- One sheet of a motor's stator stack, 112 mm long, which is also the motor's outer wall.
- Datum: the axis, with 0° through the middle of a flat. The housings at both ends are octagons 127 mm across flats.
- Rotor: 80 mm in diameter, with 0.5 mm of air gap. Housing pilots of 80.96 mm enter the same bore.
- M5 tie bolts at radius 61.5, at 22.5° + 90°k. Pins of 4 mm, gripped by the sheets, at radius 63.5, at 67.5° and 247.5°.
- Twelve coils, one to a tooth, a tooth at 22.5°. Each coil side needs 67 mm² and a lane of 3 mm is kept for the winding needle.
- The field alternates at 200 Hz. The stack carries 32 N m at peak, 0.14 N m a sheet.
- Stack near 100 °C, coolant on the outside.
- 8.96 million a year.

Nearly nine million pieces a year call for a progressive die. I use 0.5 mm M400-50A, thin enough to limit eddy currents at 200 Hz, on strip with self-bonding varnish. The tie-bolt holes serve as the die's pilots.

The teeth have parallel flanks 10.5 mm apart, so the flux density stays even along them. A tooth's flux splits two ways in the yoke, though not always evenly: with eight rotor poles, neighbouring teeth are a third of a cycle apart, and the yoke between them carries up to 1/√3 of a tooth's peak flux. It needs about 10.5/√3 = 6.1 mm and has 7.5 mm at its narrowest between slot and flat. Four teeth point at the tie bolts, where iron passes on both sides of each 5.5 mm hole.

The slot mouth is 3.5 mm, just wider than the needle's lane. Each half of the slot's bottom is square to its tooth, so the coil can fill the corner. The pin holes lie behind slots, with 5 mm of iron between and at least 2.8 mm outside them, which together carry the yoke's flux. Only the rim is painted, which leaves the pins bare metal to earth.

The model, in FreeCAD:

```python
"""Stator lamination."""

import FreeCAD as App
import Part
from FreeCAD import Vector
from math import cos, radians, sin, tan

FLATS = 127  # across the eight-sided body
CORNER_R, TIE_ANGLE = 61.5, 22.5  # the tie bolts take every second corner
DOWEL_R, FRONT_DOWEL_ANGLE, REAR_DOWEL_ANGLE = 63.5, 67.5, 247.5  # one pin to each housing, which so fits one way only
TIE_HOLE = 5.5
DOWEL_D = 4
SHEET, STATOR_CORNER = 0.5, 1.5
TEETH, STATOR_BORE, TOOTH_W = 12, 81, 10.5
HALF_PITCH = 180 / TEETH
SLOT_TOP, SLOT_BOTTOM = 42, 54.6  # from the axis: along the slot's middle, and along the tooth
SLOT_MOUTH, SLOT_CORNER = 3.5, 0.6
ORIGIN, Z = Vector(0, 0, 0), Vector(0, 0, 1)


def polar(r, angle):
    return r * cos(radians(angle)), r * sin(radians(angle))


def ring_of(r, count, first=0):
    return [polar(r, first + 360 * k / count) for k in range(count)]


def slope(angle):
    return tan(radians(angle))


def prism(points):
    """A sheet's thickness of the outline through the points."""
    corners = [Vector(x, y, 0) for x, y in points]
    return Part.Face(Part.makePolygon(corners + corners[:1])).extrude(Vector(0, 0, SHEET))


def upright_edges(shape):
    return [e for e in shape.Edges if e.BoundBox.ZLength > SHEET / 2]


def octagon(flats, corner):
    body = prism(ring_of(flats / 2 / cos(radians(22.5)), 8, 22.5))
    return body.makeFillet(corner, upright_edges(body))


TIES, FRONT_DOWEL, REAR_DOWEL = ring_of(CORNER_R, 4, TIE_ANGLE), polar(DOWEL_R, FRONT_DOWEL_ANGLE), polar(DOWEL_R, REAR_DOWEL_ANGLE)


def turned_by(point, angle):
    turned = App.Rotation(Z, angle).multVec(Vector(point[0], point[1], 0))
    return turned.x, turned.y


def slot_half_width(r):
    """From the middle of a slot to the flank of its tooth."""
    return r * slope(HALF_PITCH) - TOOTH_W / 2 / cos(radians(HALF_PITCH))


def slot_wall(mouth):
    """Round a slot that lies along +x, from one side of its mouth to the other. Each half of its bottom is square to a tooth."""
    side = [(SLOT_TOP, mouth / 2), (SLOT_TOP, slot_half_width(SLOT_TOP)), turned_by((SLOT_BOTTOM, -TOOTH_W / 2), HALF_PITCH)]
    return [*[(x, -y) for x, y in side], (SLOT_BOTTOM / cos(radians(HALF_PITCH)), 0), *side[::-1]]


def make_slot():
    """One slot along +x, with its mouth running into the bore."""
    inside = STATOR_BORE / 2 - 2
    slot = prism([(inside, -SLOT_MOUTH / 2), *slot_wall(SLOT_MOUTH), (inside, SLOT_MOUTH / 2)])
    return slot.makeFillet(SLOT_CORNER, [e for e in upright_edges(slot) if abs(e.CenterOfMass.y) > SLOT_MOUTH])


def hole(point, diameter):
    return Part.makeCylinder(diameter / 2, SHEET, Vector(point[0], point[1], 0))


# the bore and its slots, turned together so that the ties line up with teeth
slot = make_slot()
opening = hole((0, 0), STATOR_BORE).multiFuse([slot.rotated(ORIGIN, Z, 360 * k / TEETH) for k in range(TEETH)])
opening.rotate(ORIGIN, Z, TIE_ANGLE + HALF_PITCH)

sheet = octagon(FLATS, STATOR_CORNER).cut(opening)
sheet = sheet.cut([hole(p, TIE_HOLE) for p in TIES] + [hole(p, DOWEL_D) for p in (FRONT_DOWEL, REAR_DOWEL)])

result = sheet
Part.show(result)
```
